- Job: rear shell of a phone clamp. It guides two jaw slides that move sideways in opposite directions.
- Datum: clamp centre on the rear face; x right, y up, z forward.
- Behind it: 1 mm steel strip, then a box wall. Both take 3 mm pegs at (0, ±15). Two 2.2 mm screws come from behind at (0, ±33.7).
- Slides: 57 mm tall, underside at z = 3.8. Each has a keel, 1.6 mm wide and 1.7 mm deep, entering from the left at y = 7.7 and from the right at y = -7.7. Shut, the keels' tips stop at x = ±18.5; open by 12.5 mm, lugs of the same depth at y = ±22.5 do.
- Pinion at the centre: 5 mm journal reaching down to z = 2.3.
- Springs, 5 mm across, centred on z = 5.05: one pushes on this part at (-17.7, 12.4), the other at (17.7, -12.4), with up to 8.7 N.
- A front shell meets it at z = 3.6. From z = 6.5 forward it has matching spring seats, which take half of each spring's push.
- 100 a year.

Guides, bearing, stops and spring seats all have to agree within a few tenths, so I put them into one piece. Its many ribs would all draw from a plain two-part mould, but 100 a year don't pay for one; PA12 powder printing makes it flat, with the rails on top.

The shell is 3.6 mm deep with a 1.6 mm skin and a 2 mm rim. Its 41 mm width follows from the stops: 18.5 mm to each side plus the rim. Each keel enters through a notch in one rim and ends against the other, so the rim itself is the stop.

A pair of rails leaves 2.0 mm for the 1.6 mm keel. Further 1 mm rails carry the slides with 0.2 mm of play and little surface to rub. The pinion's bearing is 5.3 mm wide. Seats on the rim back up the springs.

Two pegs, 2 mm long, reach through the steel into the box. A 1 mm lip at top and bottom locates the front shell.

CAD program (CadQuery, mm):

```python
"""Cradle back."""

import cadquery as cq

DOWELS = [(0, -15), (0, 15)]
DOWEL_D = 3
DOWEL_L = 2
CRADLE_W = 41
CRADLE_SIDE = 61
CRADLE_H = 76
CRADLE_CORNER = 3
BACK_T, RIM, SKIN, RIB, LIP_H, LIP_XS, LIP_PLAY = 3.6, 2, 1.6, 1, 1, (4.5, 13), 0.2
ROOM_X = CRADLE_W / 2 - RIM
CRADLE_SCREWS = [(0, -33.7), (0, 33.7)]
CLEARANCE_D = 2.4
SLIDE_T = 2.5
SLIDE_PLAY = 0.2
SLIDE_Z = BACK_T + SLIDE_PLAY
SLIDE_MID = SLIDE_Z + SLIDE_T / 2
RAIL_YS = (17.5, 26)
KEEL_Y, KEEL_W, KEEL_RAIL = 7.7, 1.6, 1.2
JOURNAL_D = 5
JOURNAL_PLAY = 0.3
SPRING_Y = 12.4
SPRING_X = -17.7
SPRING_D = 5
WINDOW_PLAY = 0.4
EAR_D = 6


def level(z):
    return cq.Workplane("XY", origin=(0, 0, z))


def seat(d, z0, z1, lead=0.3):
    """A round seat with its mouth and lead-in at z0."""
    way = 1 if z1 > z0 else -1
    return (
        cq.Workplane("XZ")
        .polyline([(0, z0), (d / 2 + lead, z0), (d / 2, z0 + way * lead), (d / 2, z1), (0, z1)])
        .close()
        .revolve(360, (0, 0, 0), (0, 1, 0))
    )


def lozenge(width, side, height, corner, z, thickness, inset=0):
    """A plate with straight sides between two arched ends."""
    rise = (height - side) / 2
    radius = (width**2 / 4 + rise**2) / (2 * rise)
    x, y = width / 2 - inset, height / 2 - radius + ((radius - inset) ** 2 - (width / 2 - inset) ** 2) ** 0.5
    top = height / 2 - inset
    return (
        level(z)
        .moveTo(x, -y)
        .lineTo(x, y)
        .threePointArc((0, top), (-x, y))
        .lineTo(-x, -y)
        .threePointArc((0, -top), (x, -y))
        .close()
        .extrude(thickness)
        .edges("|Z")
        .fillet(corner - inset)
    )


def cradle_plate(z, thickness, inset=0):
    return lozenge(CRADLE_W, CRADLE_SIDE, CRADLE_H, CRADLE_CORNER + 1.5, z, thickness, inset)


def cradle_lip():
    """The inner half of the rim, on either side of each screw."""
    return (
        cradle_plate(BACK_T, LIP_H, RIM / 2 + LIP_PLAY / 2)
        .cut(cradle_plate(BACK_T, LIP_H, RIM))
        .intersect(level(BACK_T).rect(2 * LIP_XS[1], CRADLE_H).extrude(LIP_H))
        .cut(level(BACK_T).rect(2 * LIP_XS[0], CRADLE_H).extrude(LIP_H))
    )


def spring_places(x):
    return [(x, SPRING_Y), (-x, -SPRING_Y)]


def spring_seats(z0, z1):
    """A pad on the rim behind each spring, from z0 to its lead-in at z1."""
    lead = WINDOW_PLAY + 0.1
    knee = z1 + (lead if z0 > z1 else -lead)
    seat_pad = (
        cq.Workplane("XZ", origin=(0, SPRING_Y, 0))
        .polyline([(-ROOM_X - 0.4, z0), (SPRING_X, z0), (SPRING_X, knee), (SPRING_X - lead, z1), (-ROOM_X - 0.4, z1)])
        .close()
        .extrude(SPRING_D / 2 - 0.4, both=True)
    )
    return seat_pad.union(seat_pad.rotate((0, 0, 0), (0, 0, 1), 180))


back = (
    cradle_plate(0, BACK_T)
    .faces("<Z")
    .edges()
    .fillet(1)
    .cut(cradle_plate(SKIN, BACK_T, RIM))
    .union(cradle_lip())
)

# Greased rails under the slides, a pair of them for each keel, the pinion's bearing and the screws' bosses
rails = [(0, side * y) for side in (-1, 1) for y in RAIL_YS]
keel_step = (KEEL_W + 2 * SLIDE_PLAY + KEEL_RAIL) / 2
keel_rails = [(0, side * KEEL_Y + step) for side in (-1, 1) for step in (-keel_step, keel_step)]
back = (
    back.union(level(SKIN).pushPoints(rails).rect(CRADLE_W - RIM, RIB).extrude(BACK_T - SKIN))
    .union(level(SKIN).pushPoints(keel_rails).rect(CRADLE_W - RIM, KEEL_RAIL).extrude(BACK_T - SKIN))
    .union(level(SKIN).circle((JOURNAL_D + JOURNAL_PLAY) / 2 + RIB).extrude(BACK_T - SKIN))
    .union(level(SKIN).pushPoints(CRADLE_SCREWS).circle(EAR_D / 2).extrude(BACK_T - SKIN))
    .cut(seat(JOURNAL_D + JOURNAL_PLAY, BACK_T, SKIN, 0.2))
    .cut(level(0).pushPoints(CRADLE_SCREWS).circle(CLEARANCE_D / 2).extrude(BACK_T))
)

# Each keel comes in through a notch in the rim, and ends against the rim on the far side
back = back.cut(
    level(SKIN)
    .pushPoints([(-CRADLE_W / 2, KEEL_Y), (CRADLE_W / 2, -KEEL_Y)])
    .rect(2 * RIM + 1, KEEL_W + 2 * SLIDE_PLAY)
    .extrude(BACK_T - SKIN)
)

# A bed and a seat for each spring
back = back.union(
    level(SKIN)
    .pushPoints(spring_places(0))
    .rect(CRADLE_W - RIM, RIB)
    .extrude(SLIDE_MID - SPRING_D / 2 - SLIDE_PLAY - SKIN)
).union(spring_seats(SKIN, BACK_T))

# Pegs through the steel strip into the box
back = (
    back.union(level(0).pushPoints(DOWELS).circle(DOWEL_D / 2).extrude(-DOWEL_L))
    .faces("<Z")
    .edges()
    .chamfer(0.4)
)

result = back
```
